A pocket watch is wound by a key on the barrel arbor. This part turns with the arbor and lets a click hold it whenever the key is released.

- Arbor: 1.4 mm square with its corners turned to 1.85, standing on a 2.16 mm shoulder.
- Room: a round recess 5.6 mm across, and 0.58 mm from the shoulder to the cap above.
- Click: 0.5 mm thick, level with this part. It pivots 5.2 mm from the arbor's axis, and a light spring presses it inward. Its beak rests 2.37 mm from the axis, with a radial face that blocks anticlockwise turning.
- The arbor winds clockwise, and should fall back no more than 20 degrees before it is held.
- Load on the click: up to 60 N mm.
- Wound daily for decades, with little oil; 300 needed a year.

Sixty N mm at a radius of about 2.5 mm is 24 N on one small tooth, and the beak rides over every tooth each day. That calls for hardened tool steel. The blank is laser-cut from 0.5 mm sheet, the square is broached while it is soft, and it is then hardened and polished.

There are 24 teeth, so the ratchet falls back less than 15 degrees. The arbor's play in the square hole adds nearly 4, which makes about 19 of the 20 allowed. They run from a radius of 2.3 to 2.65 mm, which clears the recess by 0.15. One face is radial and meets the beak squarely; the other is a long slope that lifts it during winding. A tooth is about 0.48 mm wide at its root, so 24 N shears it at 100 MPa. A short flat at each root leaves room for the beak's point.

The square hole is 1.44 mm, an easy slide on the arbor, with 1.28 mm of steel left from its corners to the tooth roots.

The model, in FreeCAD:

```python
"""Ratchet."""

import FreeCAD as App
import Part
from FreeCAD import Vector
from math import cos, radians, sin


def polar(r, angle):
    return Vector(r * cos(radians(angle)), r * sin(radians(angle)), 0)


PLAY = 0.04
SQUARE = 1.4
RATCHET_R = 2.65
RATCHET_ROOT = 2.3
RATCHET_TEETH = 24
RATCHET_T = 0.5
BEAK_WAY = 205


ways = [BEAK_WAY + 360 * k / RATCHET_TEETH for k in range(RATCHET_TEETH)]
points = [
    point
    for way in ways
    for point in (
        polar(RATCHET_R, way - 2),
        polar(RATCHET_R, way),
        polar(RATCHET_ROOT, way),
        polar(RATCHET_ROOT, way + 3),
    )
]
side = SQUARE + PLAY
square = Part.makeBox(side, side, RATCHET_T, Vector(-side / 2, -side / 2, 0))
outline = Part.makePolygon(points + [points[0]])
ratchet = Part.Face(outline).extrude(Vector(0, 0, RATCHET_T)).cut(square)

result = ratchet
Part.show(result)
```
